Please design the wheel that the servo's motor drives directly. It spins at up to 3,760 rpm and reverses at every correction, so its inertia counts.

Starting from the wheel's lower face as zero: the motor's pinion has 9 teeth of module 0.3, 20° pressure angle and shift +0.45. Its axis is 9.6 mm away and it reaches from −0.45 to 1.25 mm. The tooth force is 7 N at stall.

The wheel turns a steel pinion on its own axis. That pinion's stub enters from above. It has 12 teeth of module 0.3 and shift +0.5, turned down to 3.9 mm over a length of 1 mm, and full teeth above.

A fixed bush ends at −0.05 mm, the next wheel turns from 1.35 mm up, and a fixed boss stands 8.7 mm from the axis. Grease is present. One per servo, 20,000 servos a year.

Low inertia and a force of only 7 N point to aluminium. I choose 7075-T6, which weighs about a third of what the same wheel would in steel.

Centres of 9.6 mm at module 0.3 give 55 teeth. With a shift of −0.45 the wheel measures 16.83 mm over the tips, which leaves nearly 0.3 mm to the boss. The face is 1.0 mm, equal to the stub and well inside the pinion's length, so small height errors cost no contact.

The blank is turned, broached and hobbed. The broached bore follows the stub's teeth, so the torque passes by shape. Its outer diameter is 3.87 mm, so it grips the tips by 0.03 mm and holds the wheel in place. A cone at the top face leads the stub in. The pinion's full teeth then act as the stop.

The part in build123d (millimetres):

```python
"""First wheel."""

import math
from collections import namedtuple
from build123d import *

Gear = namedtuple("Gear", "module teeth shift addendum thinning")
FIRST_WHEEL = Gear(0.3, 55, -0.45, 1, 0.03)
FIRST_PINION = Gear(0.3, 12, 0.5, 0.85, 0.02)
PRESSURE_ANGLE = 20
Stub = namedtuple("Stub", "d bore length seat", defaults=[None])
FIRST_STUB = Stub(3.9, 3.3, 1)
STUB_PRESS = 0.03
STUB_FLANK_PLAY = 0.02
STUB_TIP_PLAY = 0.2
STUB_MOUTH = 0.1
WHEEL_SEAT_L = 1.1
FIRST_FACE = FIRST_STUB.length
TAPER = 0.15


def polar(r, degrees):
    return r * math.cos(math.radians(degrees)), r * math.sin(math.radians(degrees))


def tip_d(gear):
    return gear.module * (gear.teeth + 2 * gear.addendum + 2 * gear.shift)


def root_d(gear):
    return gear.module * (gear.teeth - 2.5 + 2 * gear.shift)


def involute_outline(gear, inner_d=None, outer_d=None):
    """Involute teeth between two diameters, the first tooth on +X."""
    angle = math.radians(PRESSURE_ANGLE)
    base = gear.module * gear.teeth / 2 * math.cos(angle)
    root, tip = (inner_d or root_d(gear)) / 2, (outer_d or tip_d(gear)) / 2
    thickness = gear.module * (math.pi / 2 + 2 * gear.shift * math.tan(angle)) - gear.thinning
    foot = max(root, base)
    radii = (foot, (3 * foot + 2 * tip) / 5, tip)
    rolls = [math.acos(base / r) for r in radii]
    halves = [math.degrees(thickness / (gear.module * gear.teeth) + math.tan(angle) - angle - math.tan(a) + a) for a in rolls]
    pitch = 360 / gear.teeth
    with BuildLine(mode=Mode.PRIVATE) as tooth:
        for side in (-1, 1):
            if foot > root:
                Line(polar(root, side * halves[0]), polar(foot, side * halves[0]))
            ThreePointArc(*[polar(r, side * half) for r, half in zip(radii, halves)])
        ThreePointArc(polar(tip, -halves[2]), polar(tip, 0), polar(tip, halves[2]))
        ThreePointArc(polar(root, halves[0]), polar(root, pitch / 2), polar(root, pitch - halves[0]))
    with BuildSketch() as outline:
        make_face([edge.rotate(Axis.Z, k * pitch) for k in range(gear.teeth) for edge in tooth.edges()])
    return outline.sketch


def splined_bore(pinion, stub):
    """The broached bore of a wheel, just free on the flanks of the pinion's stub teeth."""
    outer_d = stub.d + STUB_TIP_PLAY if stub.seat else stub.d - STUB_PRESS
    return involute_outline(pinion._replace(thinning=pinion.thinning - STUB_FLANK_PLAY), stub.bore, outer_d)


def turned(points):
    """A solid of revolution about Z from (radius, z) points."""
    with BuildPart() as body:
        with BuildSketch(Plane.XZ):
            Polygon(*points, align=None)
        revolve(axis=Axis.Z)
    return body.part


def wheel_mouth(stub):
    """The turned way (radius, depth) into a wheel's bore: the ground seat, if it has one, and the lead-in of the spline."""
    r, bore_r = (stub.d + STUB_MOUTH) / 2, stub.bore / 2
    if not stub.seat:
        return [(r, 0), (bore_r, r - bore_r)]
    seat_r = stub.seat / 2
    return [(seat_r + TAPER, 0), (seat_r, TAPER), (seat_r, WHEEL_SEAT_L), (bore_r + TAPER, WHEEL_SEAT_L), (bore_r, WHEEL_SEAT_L + TAPER)]


gear = FIRST_WHEEL
face = FIRST_FACE
mate = FIRST_PINION
stub = FIRST_STUB

mouth = [(r, face - depth) for r, depth in wheel_mouth(stub)]
with BuildPart() as part:
    extrude(involute_outline(gear), amount=face, dir=(0, 0, 1))
    extrude(splined_bore(mate, stub), amount=face, dir=(0, 0, 1), mode=Mode.SUBTRACT)
    add(turned([(0, face), *mouth, (0, mouth[-1][1])]), mode=Mode.SUBTRACT)

result = part.part
```
